A carbon couch top is bolted to a sliding aluminium carriage. We need the spacer between them, one along each side; 800 a year.

Datum: the foremost of three M8 screws in a row. The others are 230 and 450 behind it. They come up through the carriage, which is 20 thick, and are 70 long; the top wants 20 of thread. The carriage reaches 140 ahead of the datum and 605 behind.

The spacer's outer side also carries an equipment rail on two clamp plates, each 28 high. Their seat lies 15 outboard of the screw row, level with the carriage's edge. Their M6 screws are at 65 and 115 ahead, and at 515 and 565 behind, and reach 17 in.

A 228 kg patient lies with the centre of mass up to 600 ahead of the datum. The parts are in sight and are wiped with disinfectant.

The M8 length settles the height: 70 less 20 of carriage and 20 of thread leaves 30 mm. The clamp seat is 15 mm outboard of the screws, so a 30 mm square bar puts them in its middle. Standard bar then needs only sawing, drilling and tapping, with no milling. It is 6061 aluminium, black anodised, which stands up to wiping.

The bar is 745 mm long, the full length of the carriage. Its front end is the edge over which the patient tips the top, so reaching 140 mm ahead of the first screw shortens the lever to 460 mm. Of two bars with three screws each, the rearmost screws then pull with about 0.6 kN, which is very little for M8.

Three 9 mm holes pass the M8 screws. Four M6 threads run straight through from the side. They lie at least 65 mm from any M8 hole, so the two never meet.

CAD program (FreeCAD, mm):

```python
"""Top bearer. Y points ahead, and the datum screw stands at Y = -1950; X points outboard from the screw row, Z up from the carriage."""

import FreeCAD as App
import Part
from FreeCAD import Vector

BAR = 30
CLAMP_PITCH = 50
CARRIAGE_Y = (-2555, -1810)
TOP_BOLT_Y = (-2400, -2180, -1950)
CLAMP_Y = (-2490, -1860)
X = Vector(1, 0, 0)
Z = Vector(0, 0, 1)
SIDES = (-1, 1)

CLEAR = {3: 3.4, 4: 4.5, 5: 5.5, 6: 6.6, 8: 9, 10: 11, 12: 13.5, 16: 17.5, 20: 22}

part = Part.makeBox(BAR, CARRIAGE_Y[1] - CARRIAGE_Y[0], BAR, Vector(-BAR / 2, CARRIAGE_Y[0], 0))
bores = [Part.makeCylinder(CLEAR[8] / 2, BAR, Vector(0, y, 0), Z) for y in TOP_BOLT_Y]
bores += [
    Part.makeCylinder(6 / 2, BAR, Vector(-BAR / 2, y + s * CLAMP_PITCH / 2, BAR / 2), X)
    for y in CLAMP_Y
    for s in SIDES
]
part = part.cut(bores)

result = part
Part.show(result)
```
